This shaft joins the turning bell of a drone motor to its bearings. Heights are from the motor's mounting face, z up, in mm.
- Bearings: two, bore 3, at z 0 to 4 and 15.5 to 19.5. They are already in their housing when the shaft slides in, and no force may pass through their balls as it does.
- Bell: a blind hole, 2.98 across, from z 20 to a flat floor at z 28, reamed up to 27.5 and 2.8 across beyond. The shaft is pressed in.
- Retention: a DIN 6799 clip for a 2.3 groove, 0.6 thick, under a 0.3 shim that touches the lower bearing.
- Load: 8 N upward pull and 6 N of bearing preload, both on the clip, at up to 10,200 rpm. Propeller torque stays in the bell.
- Below the mounting face there is 2.5 of room.
- 40,000 a year, used outdoors without seals.

Two fits settle this part: tight in the bell and sliding in the bearings. One ground diameter does both: 2.987 to 2.991 mm, drawn at its middle, 2.989 mm. A 3 mm inner ring of normal class may be bored as small as 2.992 mm. There a 2.994 mm shaft, the lower limit of g5, would be 0.002 mm too thick to slip through by hand, and the push would pass through the balls. The diameter chosen clears every ring by at least 0.001 mm. The bell's designer is asked to ream the hole no larger than 2.980 mm: with the usual H7 tolerance it could reach 2.990 mm, and the thinnest shaft would be 0.003 mm loose. So limited, it keeps at least 0.007 mm of interference, still hundreds of newtons of grip against the clip's 14 N.

Because the inner rings can creep on a sliding fit, here with up to 0.013 mm of play, the surface should be hard. Stainless 420 hardens and resists damp air. The ends and groove are turned first, then the bar is hardened and ground.

The shaft is 30 mm long, from the hole's floor at z = 28 mm down to z = −2 mm. Pressing it home on that floor sets its height without a gauge. Its top 1 mm tapers, to start straight and to clear the hole's unreamed end.

The clip groove is 0.65 mm wide, and its upper edge lies 0.3 mm below the bearing, exactly the shim's thickness. The 14 N on the 2.3 mm core is only 3.4 MPa.

The part in CadQuery (millimetres):

```python
"""Motor shaft."""

import cadquery as cq

BEARING = (3, 8, 4)
SHAFT_Z = -2
SHAFT_L = 30
SHAFT_LEAD = 1
SHIM, CLIP_GROOVE, CLIP_T = (4.4, 0.3), 2.3, 0.6
EDGE = 0.3

SHAFT_D = BEARING[0]
GROUND_D = SHAFT_D - 0.011  # the middle of 2.987 to 2.991: it slides through the smallest inner ring, 2.992
GROOVE_TOP, GROOVE_W = -SHIM[1], CLIP_T + 0.05

r, groove, top = GROUND_D / 2, CLIP_GROOVE / 2, SHAFT_Z + SHAFT_L

result = (
    cq.Workplane("XZ")
    .polyline([
        (0, SHAFT_Z),
        (r - EDGE, SHAFT_Z),
        (r, SHAFT_Z + EDGE),
        (r, GROOVE_TOP - GROOVE_W),
        (groove, GROOVE_TOP - GROOVE_W),
        (groove, GROOVE_TOP),
        (r, GROOVE_TOP),
        (r, top - SHAFT_LEAD),
        (r - EDGE, top),
        (0, top),
    ])
    .close()
    .revolve(360, (0, 0, 0), (0, 1, 0))
)
```
